This shaft joins a quadcopter's reduction gear, at its lower end, to the propeller's carrier at its upper end. 400,000 are needed a year. Heights are from its lower end.

- Two oiled bronze bushes, bore 2.00 mm, from 5.6 to 8.6 mm and from 18.6 to 21.6 mm. The shaft goes in from below, with the gear already on it.
- Gear: acetal, bore 2.00 mm from 0.6 to 5.3 mm, with a recess 3.2 mm wide and 0.6 mm deep in its lower face. It slips on from the top end.
- Carrier: acetal, bore 1.86 mm from 22.9 mm to a blind end at 34 mm, and 2 mm wide below that. It must bottom on the shaft.
- Peak torque 8 mN m; upward pull 0.73 N; 6,300 rpm.
- Neither joint may slip or creep off.
- Damp grass and dust, no rain.

A plain ground pin would rely on smooth press fits in acetal, which relaxes. This shaft is shaped to hold on better, yet cheaply at 400,000 a year: it is headed and stepped from wire, knurled, hardened, and ground only where it runs.

The 3 mm head, 0.6 mm thick, takes the rotor's pull, so the gear can't be drawn off. Above it comes a knurled seat of 2.02 mm mean diameter, which bites into the gear's 2.00 mm bore.

The journal, from 4.8 to 22.4 mm, is 1.96 mm: 0.04 mm of running clearance in the bushes. The upper seat is 1.88 mm, and the crests of its knurl reach 1.96 mm. They grip the carrier's 1.86 mm bore but still pass through gear and bushes.

Strength is no issue: 8 mN m at 1.88 mm gives about 6 MPa in torsion. Stainless 420 hardens for wear against bronze and stands damp grass. A 0.2 mm chamfer starts the carrier.

The model, in CadQuery:

```python
"""Rotor shaft. The knurls are drawn plain, at their mean diameters"""

import cadquery as cq

SHAFT_D, SHAFT_L, SHAFT_CHAMFER, SHAFT_HEAD_D, SHAFT_HEAD_H = 1.96, 34, 0.2, 3, 0.6
JOURNAL_FROM, JOURNAL_TO = 4.8, 22.4  # only this length is ground
SPUR_SEAT_D = 2.02
SLEEVE_SEAT_D = 1.88


def shaft_profile(journal_d):
    """Head, the spur's seat, the journal, and the sleeve's seat, whose knurl passes through the bushes."""
    head, spur, journal, sleeve = SHAFT_HEAD_D / 2, SPUR_SEAT_D / 2, journal_d / 2, SLEEVE_SEAT_D / 2
    return [(0, 0), (head - 0.15, 0), (head, 0.15), (head, SHAFT_HEAD_H), (spur, SHAFT_HEAD_H), (spur, JOURNAL_FROM - 0.1), (journal, JOURNAL_FROM),
            (journal, JOURNAL_TO), (sleeve, JOURNAL_TO + 0.2), (sleeve, SHAFT_L - SHAFT_CHAMFER), (sleeve - SHAFT_CHAMFER, SHAFT_L), (0, SHAFT_L)]


shaft = cq.Workplane("XZ").polyline(shaft_profile(SHAFT_D)).close().revolve(360, (0, 0), (0, 1))

result = shaft
```
